One screw clamps each finger of a robot gripper, and users undo it in the cell with a 5 mm hex key. It passes a finger 7 mm thick, with an 8.5 mm hole countersunk to 9.1 mm, into an M8 thread through a steel block 9 mm thick. The work pries on the joint with 1.9 kN. Behind the finger there is 7.5 mm before the head would stick out past the jaw. Indoors, sometimes oily; 800 a year.

Tightened to 18 N m, an M8 screw pulls with about 18 / (0.2 x 0.008) = 11 kN, well over the 1.9 kN of prying. That is about 307 MPa in the thread, so it is turned from quenched and tempered 42CrMo4, as strong as class 8.8, and nickel-plated.

The head is 14.5 mm across, wider than a standard low head, and spreads the clamping force over the finger: about 130 MPa under it. At 6.3 mm high it stays inside the jaw's end. The socket for the 5 mm key is broached 3.5 mm deep over a drilled hole that gives the chips room.

The shank is 18 mm long: 7 through the finger, 9 through the block and 2 beyond, so the block's whole thread is used. A 0.5 mm radius under the head relieves the neck and fits into the hole's countersink.

The part in FreeCAD (millimetres):

```python
"""Finger screw. M8 screw with a larger head than DIN 7984, which fits as a spare; the head stands on z = 0. Its tip stands 2 mm out of the jaw block."""

import FreeCAD as App
import Part
from FreeCAD import Vector
from math import cos, radians, sin, tan

DRILL_POINT = 140
EDGE = 0.3
SLIP = 0.03  # play of the key in its socket
BLOCK_THREAD = 8
SCREW_HEAD_D, SCREW_HEAD_H, SCREW_HEAD_R, SCREW_L, SCREW_TIP, SOCKET_AF = 14.5, 6.3, 0.7, 18, 0.8, 5
SCREW_NECK_R = 0.5
SOCKET_DEPTH = 3.5
SOCKET_DRILL_DEPTH = 4.2


def point_of(d):
    """Length of a drill's point."""
    return d / 2 / tan(radians(DRILL_POINT / 2))


def circles(shape, r, z):
    """The round edges of radius r at height z."""
    return [e for e in shape.Edges
            if isinstance(e.Curve, Part.Circle)
            and abs(e.Curve.Radius - r) < 1e-4
            and abs(e.Curve.Center.z - z) < 1e-4]


screw = Part.makeCylinder(SCREW_HEAD_D / 2, SCREW_HEAD_H)
screw = screw.makeFillet(SCREW_HEAD_R, circles(screw, SCREW_HEAD_D / 2, SCREW_HEAD_H))
screw = screw.makeChamfer(EDGE, circles(screw, SCREW_HEAD_D / 2, 0))
shank = Part.makeCylinder(BLOCK_THREAD / 2, SCREW_L, Vector(0, 0, -SCREW_L))
screw = screw.fuse(shank).removeSplitter()
screw = screw.makeChamfer(SCREW_TIP, circles(screw, BLOCK_THREAD / 2, -SCREW_L))
screw = screw.makeFillet(SCREW_NECK_R, circles(screw, BLOCK_THREAD / 2, 0))

floor = SCREW_HEAD_H - SOCKET_DRILL_DEPTH
point = point_of(SOCKET_AF)
drill = Part.makeCylinder(SOCKET_AF / 2, SOCKET_DRILL_DEPTH, Vector(0, 0, floor))
drill = drill.fuse(Part.makeCone(0, SOCKET_AF / 2, point, Vector(0, 0, floor - point)))
screw = screw.cut(drill)

corner = (SOCKET_AF + SLIP) / 2 / cos(radians(30))  # for a 5 mm key, ISO 2936
hexagon = Part.makePolygon([
    Vector(corner * cos(radians(60 * i)), corner * sin(radians(60 * i)), SCREW_HEAD_H)
    for i in (0, 1, 2, 3, 4, 5, 0)
])
screw = screw.cut(Part.Face(hexagon).extrude(Vector(0, 0, -SOCKET_DEPTH)))

result = screw
Part.show(result)
```
